Two fire hoses feed one pipe on a robot's tail; this part joins them. Datum: the centre of the pipe flange's face, x rearward.

- Flow: 40 L/s from each hose into a 77.9 mm bore, at up to 1.2 MPa.
- The flange has tapped M8 holes 22 mm to each side and 53 mm above and below centre. Its O-ring groove spans 85 to 93 mm in diameter.
- Each hose inlet starts with a welded-on stainless ferrule: 90 mm outside, 68 mm bore, with a 75.9 mm pilot 3.5 mm long. A nut 114 mm across begins 22 mm beyond the joint, and the two nuts must not touch.
- All water must drain through a G1/4 cock that hangs 40 mm down. A shelf lies 92 mm below the axis.
- Outdoors, often wet. 200 a year.

Three round passages merging at shallow angles would be awkward to mitre and weld, with a seam at the crotch where pressure works hardest. I make it as one investment casting in stainless 304, to which the ferrules weld directly; 200 a year can carry the wax tool.

The branches leave at 28 degrees to each side. That turns the water gently and leaves about 14 mm between the two nuts. Their 68 mm bores match the ferrules. The 7 mm wall sees 1.2 × 34 / 7 = 6 MPa of hoop stress, and an 8 mm rib stiffens the top of the fork.

The 134 mm flange is 12 mm thick and is faced for the O-ring. Each mouth has a recess 76 mm wide and 4 mm deep to centre its ferrule.

The drain port faces down at the lowest point, 49 mm below the axis, so the cock clears the shelf by 3 mm. A cored gutter leads water to it and thins the boss to 11 mm.

The model, in build123d:

```python
"""Junction."""

from math import acos, cos, radians, sin, tan
from build123d import *

FLANGE_T = 12
PIPE_D = 88.9
PIPE_WALL = 5.5
PIPE_BORE = PIPE_D - 2 * PIPE_WALL
TAIL_BOLTS = [(y, z) for y in (-22, 22) for z in (-53, 53)]
G14 = 13.16
NECK_D = 90
BRANCH_ROOT, BRANCH_L, BRANCH_ANGLE, FERRULE_SEAT = 20, 100, 28, (76, 4)
DRAIN_PORT = Plane((42, 0, -49), (1, 0, 0), (0, 0, -1)), [(0, 0)], G14, 22
GUTTER_W, GUTTER_FLOOR, FEED_PAD = 16, 11, 20  # a gutter cores out the drain's boss, and a pad feeds it from the flange as it freezes
CUT = Mode.SUBTRACT


def rounding(before, corner, after, radius):
    """Start, middle and end of the arc that rounds a corner."""
    back, on = (before - corner).normalized(), (after - corner).normalized()
    half = acos(back.dot(on)) / 2
    return corner + back * (radius / tan(half)), corner + (back + on).normalized() * (radius / sin(half) - radius), corner + on * (radius / tan(half))


def outline(*corners, plane=Plane.XY):
    """A closed sketch through corners (x, y) or (x, y, radius)."""
    points = [Vector(*c[:2]) for c in corners]
    runs = [rounding(points[k - 1], p, points[(k + 1) % len(points)], c[2]) if len(c) > 2 else (p,) for k, (p, c) in enumerate(zip(points, corners))]
    with BuildSketch(plane) as sketch:
        with BuildLine():
            for k, run in enumerate(runs):
                if (runs[k - 1][-1] - run[0]).length > 1e-6:
                    Line(runs[k - 1][-1], run[0])
                if len(run) > 1:
                    ThreePointArc(*run)
        make_face()
    face = sketch.sketch.face()
    return face if face.normal_at().dot(plane.z_dir) > 0 else -face


def rectangle(x0, x1, y0, y1, radius=0, plane=Plane.XY):
    return outline(*[(x, y, radius) if radius else (x, y) for x, y in ((x0, y0), (x1, y0), (x1, y1), (x0, y1))], plane=plane)


def discs(diameter, points=((0, 0),), plane=Plane.XY):
    with BuildSketch(plane) as sketch:
        with Locations(*points):
            Circle(diameter / 2)
    return sketch.sketch


def slot(length, width, plane):
    with BuildSketch(plane) as sketch:
        SlotOverall(length, width)
    return sketch.sketch


def holes(plane, points, diameter, depth):
    """Holes that go in from a face."""
    extrude(discs(diameter, points, plane), -depth, mode=CUT)


def branch(side, along=BRANCH_L):
    way = Vector(cos(radians(BRANCH_ANGLE)), side * sin(radians(BRANCH_ANGLE)))
    return Plane(Vector(BRANCH_ROOT, 0) + way * along, (0, 0, 1), way)


def junction_outside(stock=0):
    with BuildPart() as body:
        extrude(discs(134, plane=Plane.YZ.offset(-stock)), FLANGE_T + stock)
        extrude(discs(90, plane=Plane.YZ), 46)
        fillet(body.edges().filter_by(GeomType.CIRCLE).filter_by_position(Axis.X, FLANGE_T - 1, FLANGE_T + 1).sort_by(SortBy.RADIUS)[0], 4)
        extrude(discs(26, plane=DRAIN_PORT[0]), -18)
        extrude(rectangle(-DRAIN_PORT[0].origin.X, 0, -FEED_PAD / 2, FEED_PAD / 2, plane=DRAIN_PORT[0]), -GUTTER_FLOOR)
        extrude(outline((6, 20), (6, 65), (62, 56, 8), (74, 20), plane=Plane.XZ), 4, both=True)  # rib
        for side in (-1, 1):
            extrude(discs(82, plane=branch(side, 2)), BRANCH_L - 10)
            loft([discs(d, plane=branch(side, s)) for d, s in ((80, BRANCH_L - 38), (NECK_D + 4, BRANCH_L - 22), (NECK_D + 4, BRANCH_L + stock))], ruled=True)
    return body.part


def junction_passage(past=0):
    with BuildPart() as passage:
        extrude(discs(PIPE_BORE, plane=Plane.YZ.offset(-past)), 39 + past)
        for side in (-1, 1):
            extrude(discs(68, plane=branch(side, 0)), BRANCH_L + past)
        floor = DRAIN_PORT[0].offset(-GUTTER_FLOOR)
        extrude(slot(2 * GUTTER_W, GUTTER_W, Plane(floor.origin - Vector(GUTTER_W / 2, 0, 0))), GUTTER_W)
    return passage.part


with BuildPart() as junction:
    add(junction_outside())
    add(junction_passage(), mode=CUT)
    for side in (-1, 1):
        holes(branch(side), [(0, 0)], *FERRULE_SEAT)
    holes(*DRAIN_PORT)
    holes(Plane.YZ.offset(FLANGE_T), TAIL_BOLTS, 9, FLANGE_T)

result = junction.part
```
